A safety circuit has to know that a robot's arm is up, from an inductive switch that sees steel at up to 4 mm; this piece rides on the arm and trips it, two to a robot and 600 a year. It sits on a flat steel plate with two M3 threads, one 6 mm above and one 6 mm below the datum, and with the arm at its top the 12 x 12 x 30 mm switch stands upright from 29 to 59 mm above the datum, its face 7.5 mm to the side of the threads' line and reaching from 2.5 mm behind the plate's surface to 9.5 in front. The lowest 8 mm of the switch must stay covered until the arm has come down 50 mm, and a turning idler begins 94 mm above the datum.

After 50 mm of travel the switch's lower end stands 79 mm above the datum, so the steel has to reach 87. The idler begins at 94. I end the flag at 88, which covers what is asked and leaves 6 mm to the idler.

A 12 mm square bar puts its flank 6 mm from the threads' line, 1.5 mm from the switch. That is well inside the 4 mm range, so a little play in the arm does not break the signal. The bar also overlaps the switch's face by 9.5 mm across.

It starts 12 mm below the datum, which makes it 100 mm long, with two plain holes for M3 screws right through. The two screws alone do not keep it from turning into the switch. Their holes leave 0.2 mm to each side, so the bar can lean by 0.4 mm in 12, which is 2.9 mm at its upper end, against a gap of 1.5. Leaning the other way, that end would stand 4.4 mm off, out of the switch's range. So the bar has to be set at assembly: with the arm 50 mm down, hold its upper end against a 1.5 mm feeler on the switch's face, then tighten the screws.

The material has to be steel for the switch to see it at full range. S235 bar is sawn, drilled in a jig, tumbled and zinc plated, with no milling at all.

The part in CadQuery (millimetres):

```python
"""Lift flag. It covers the arm-up switch over the top 50 of the stroke.
It is drawn lying down: x runs up from the datum, and the plate's surface is at z = 0."""

import cadquery as cq

CLEARANCE = {3: 3.4, 4: 4.5, 5: 5.5, 6: 6.6, 8: 9, 12: 13.5}  # ISO 273, medium


def both(half, middle=0):
    return (middle - half, middle + half)


# span and screws are measured up from the datum
FLAG = dict(w=12, span=(-12, 88), screws=both(6))
FLAG_SCREW = 3

flag = (
    cq.Workplane("XY")
    .moveTo(sum(FLAG["span"]) / 2, 0)
    .rect(FLAG["span"][1] - FLAG["span"][0], FLAG["w"])
    .extrude(FLAG["w"])
)

# Clearance holes
flag = flag.cut(
    cq.Workplane("XY", origin=(0, 0, -1))
    .pushPoints([(x, 0) for x in FLAG["screws"]])
    .circle(CLEARANCE[FLAG_SCREW] / 2)
    .extrude(FLAG["w"] + 2)
)

result = flag
```
